This part joins a floor robot's chassis to its upper works on the left; 200 a year, indoors, damp. Datum: floor under the axle's middle, x left, y rearward. It stands on the chassis plate, z 287. The side cover's inside is x 273, and a tank fills x up to 232 from y −215 to 160. A pocket in that cover, at about y −400 to −278 and z 356 to 442, reaches in to x 251, and the sensor in it to x 240. Tank hold-downs land at z 794, x 257, y −161, 72 and 146, and a gutter at y −247. A shelf is welded to it at z 618 to 622, y −450 to −262. Cover fixings: side, z 774, y −234, −100, 35; front corner, facing 41° forward and 14° up, (255, −506, 579) and (252, −516, 562); brow, facing 30° forward and 30° up, (249, −410, 764) and (249, −387, 783); camera housing, (y, z) = (113, 785), (172, 787), (199, 661), with its USB lead at (190, 761). A handle above pushes forward with 250 N at z 928.

Only 41 mm lie between tank and cover, so this is a flat wall against the cover with flanges turned inward. It is laser cut and folded from 2 mm mild steel, welded to the shelf, then powder coated.

The foot flange is 36 mm wide and stays 5 mm off the tank. Three screws hold it to the chassis. The handle tips the frame with 250 × (928 − 287) = 160 N m, and over the 565 mm between end screws that is about 285 N, little for an M4. A 26 mm top flange carries hold-downs and gutter, and a 24 mm rear flange stiffens the back edge.

The front corner and brow lean two ways at once. Each gets a tab from the same sheet, bent to the cover's own angle, so that its screws go in square.

A 2 mm sheet holds under three turns of M4, so all threads are self-clinching nuts. One of them, the camera housing's at y 113, z 785, lies close to a fold: cut at its full 5.4 mm, its hole would end 2.3 mm from the top flange's bend, where 4 mm is usual, and folding would pull it out of round. So the laser cuts only a 2 mm pilot there, which ends 4 mm from the bend, and the hole is drilled out to 5.4 mm after folding, before the coating.

Three large windows save weight, the lower front one also makes room for the side cover's sensor pocket, and a grommet hole passes the camera's lead.

CAD program (CadQuery, mm):

```python
"""Left frame."""

import cadquery as cq

WALL = 3  # formed ABS
DRAFT = 0.018  # slope of the walls that lie along a buck's pull
HALF = 276
NOSE = -570
TOP = 856
INSIDE = HALF - WALL
NOSE_HALF, CORNER_Y = 234, -521  # the two edges of each front corner
SEAM = 263
KNEE = 474
BROW_Z = 730
SHOULDER = 806
BROW_Y, TOP_HALF = -473, 240
LID_SEAM = -260
BROW_RIDGE = -320
RAMP_FOOT = (-464, 737)
RAMP_END = -313
TOP_SCREW_Y, TOP_SCREW_Z = (-234, -100, 35), 774
POD_EAR = 12
POD_SCREW_YZ = [(113, 785), (172, 787), (199, 661)]
USB_WAY = 16  # passes a USB-C plug, 12.35 x 6.5
RAIL_H = 40
RAIL_Y = (-486, 158)
FRAME_HIGH = SEAM + RAIL_H / 2
PLATE = 4
FLOOR = FRAME_HIGH + PLATE
SIDE_T = 2
SIDE_TOP = 794
FRAME_END = 212
GROMMET_HOLE = USB_WAY + 4
CLINCH = {4: (5.4, 7.9, 2), 5: (6.4, 8.7, 2), 6: (8.7, 11, 4)}  # self-clinching nuts: hole, diameter, height
STAY_HEAD = (10, 776)
DRIVER_WAY = 8
TANK_BAR_Y = -165
CLEAR = {3: 3.4, 4: 4.5, 5: 5.5, 6: 6.6, 8: 9}  # clearance holes
LEFT, RIGHT, AFT, FORE, UP, DOWN = (cq.Vector(*v) for v in ((1, 0, 0), (-1, 0, 0), (0, 1, 0), (0, -1, 0), (0, 0, 1), (0, 0, -1)))


def at(point, out=UP):
    """A place whose z points out."""
    return cq.Plane(origin=point, normal=out)


def below(place, depth):
    return at(place.origin - place.zDir * depth, place.zDir)


def turned_over(place):
    return at(place.origin, place.zDir * -1)


def drill(part, places, d, depth, start=-1):
    """Holes down the z of each place, in the part."""
    for place in places:
        part = part.cut(cq.Workplane(place).workplane(offset=-start).circle(d / 2).extrude(start - depth))
    return part


def flange(a, b, base, leg, length, t, root=20):
    """A flange along the outside corner a to b: base is the way back into the plate, leg the way that the flange stands."""
    a, b = cq.Vector(a), cq.Vector(b)
    line = (b - a).normalized()
    base, leg = ((v - line * v.dot(line)).normalized() for v in (base, leg))
    tip, end = a + leg * length, a + base * root
    inner = a + (base + leg) * (t / base.cross(leg).Length)
    section = cq.Wire.makePolygon(
        [
            end,
            a,
            tip,
            tip + (base - leg * base.dot(leg)).normalized() * t,
            inner,
            end + (leg - base * leg.dot(base)).normalized() * t,
        ],
        close=True,
    )
    half = (b - a) * 0.5
    return (
        cq.Workplane(obj=cq.Solid.extrudeLinear(section, [], b - a))
        .edges(cq.selectors.NearestToPointSelector((inner + half).toTuple()))
        .fillet(t)
        .edges(cq.selectors.NearestToPointSelector((a + half).toTuple()))
        .fillet(2 * t)
    )


def facet(a, b, c, out):
    a, b, c = cq.Vector(a), cq.Vector(b), cq.Vector(c)
    normal = (b - a).cross(c - a)
    return at(a, normal if normal.dot(out) > 0 else normal * -1)


def flared(way, point, pull):
    """A buck's facet through the point, with draft: it faces the given way, and a little along the pull."""
    return at(point, way + pull * DRAFT)


def spot(plane, x=None, y=None, z=None):
    """The place on a facet at two of its coordinates."""
    given = (x, y, z)
    point = cq.Vector(*(float(v or 0) for v in given))
    free = cq.Vector(*(float(v is None) for v in given))
    point += free * ((plane.origin - point).dot(plane.zDir) / free.dot(plane.zDir))
    return at(point, plane.zDir)


TEMPLE = facet((NOSE_HALF, NOSE, KNEE), (HALF, CORNER_Y, KNEE), (NOSE_HALF, BROW_Y, BROW_Z), LEFT)
RIDGE = (TOP_HALF - 1, BROW_RIDGE, TOP - DRAFT * (LID_SEAM - BROW_RIDGE))
GABLE = flared(LEFT, RIDGE, FORE)
RAMP = facet(spot(GABLE, None, *RAMP_FOOT).origin, RIDGE, (HALF, RAMP_END, SHOULDER), LEFT)
SIDE_SCREWS = [at((HALF, y, TOP_SCREW_Z), LEFT) for y in TOP_SCREW_Y]
FRONT_SCREWS = [spot(TEMPLE, 255, None, 579), spot(TEMPLE, 252, None, 562)]
BROW_SCREWS = [spot(RAMP, 249, -410), spot(RAMP, 249, -387)]
POD_SCREWS = [at((HALF + POD_EAR, y, z), LEFT) for y, z in POD_SCREW_YZ]
POD_WAYS = [at((HALF, 190, 761), LEFT)]  # camera leads
SIDE_FRAME_SCREWS = [at((243, y, FLOOR + SIDE_T)) for y in (-440, -195, 125)]
TANK_BAR_SEATS = [at((257, y, SIDE_TOP)) for y in (TANK_BAR_Y + 4, 72, 146)]
GUTTER_SEATS = [at((257, LID_SEAM + 13, SIDE_TOP))]
SIDE_FRAME_NUTS = [  # behind the covers' screws
    *(turned_over(below(p, WALL + SIDE_T)) for p in [*SIDE_SCREWS, *FRONT_SCREWS, *BROW_SCREWS]),
    *(turned_over(below(p, POD_EAR + WALL + SIDE_T)) for p in POD_SCREWS),
]


def make_left_frame():
    """Stands behind the side panel, with tabs for the front panel and the brow."""
    temple, ramp = (lambda z, face=below(face, WALL): spot(face, INSIDE, None, z).origin for face in (TEMPLE, RAMP))
    low, high, rear = FLOOR + 5, SIDE_TOP - 5, RAIL_Y[1]
    front = [(point.y + 8, point.z) for point in (temple(KNEE), temple(700), ramp(729), ramp(high))]
    part = (
        cq.Workplane("YZ", origin=(INSIDE, 0, 0))
        .polyline([(front[0][0], low), *front, (rear + 4, high), (rear + 4, high + 6), (FRAME_END, high + 6), (FRAME_END, 645), (rear - 5, 610), (rear - 5, low)])
        .close()
        .extrude(-SIDE_T)
    )
    part = (
        part.union(flange((INSIDE, -465, FLOOR), (INSIDE, rear - 15, FLOOR), UP, RIGHT, 36, SIDE_T))
        .union(flange((INSIDE, LID_SEAM, SIDE_TOP), (INSIDE, rear, SIDE_TOP), DOWN, RIGHT, 26, SIDE_T))
        .union(flange((INSIDE, rear, 310), (INSIDE, rear, 595), FORE, RIGHT, 24, SIDE_T))
        .union(flange(temple(535), temple(590), AFT, TEMPLE.zDir.cross(UP), 44, SIDE_T))
        .union(flange(ramp(733), ramp(775), DOWN, RIGHT - RAMP.zDir * RIGHT.dot(RAMP.zDir), 48, SIDE_T))
    )
    for window in (
        [(-470, 325), (-230, 325), (-230, 575), (-432, 575), (-470, 470)],
        [(-398, 635), (-280, 635), (-280, 745), (-335, 745), (-372, 705)],
        [(-145, 325), (112, 325), (112, 745), (-145, 745)],
    ):
        part = part.cut(cq.Workplane("YZ", origin=(INSIDE, 0, 0)).polyline(window).close().extrude(-SIDE_T).edges("|X").fillet(15))
    part = drill(part, SIDE_FRAME_NUTS, CLINCH[4][0], SIDE_T)  # finished size: in the flat sheet the one at y 113, z 785 is a 2 mm pilot, drilled out after folding
    part = drill(part, POD_WAYS, GROMMET_HOLE, 8)
    part = drill(part, SIDE_FRAME_SCREWS, CLEAR[4], SIDE_T)
    part = drill(part, [*TANK_BAR_SEATS, *GUTTER_SEATS], CLINCH[5][0], SIDE_T)
    part = drill(part, [at((INSIDE, *STAY_HEAD), LEFT)], 2 * DRIVER_WAY, SIDE_T)  # idle here: the right frame is this one's mirror image, and there the screw of the lid's gas spring goes in through it
    return part


result = make_left_frame()
```
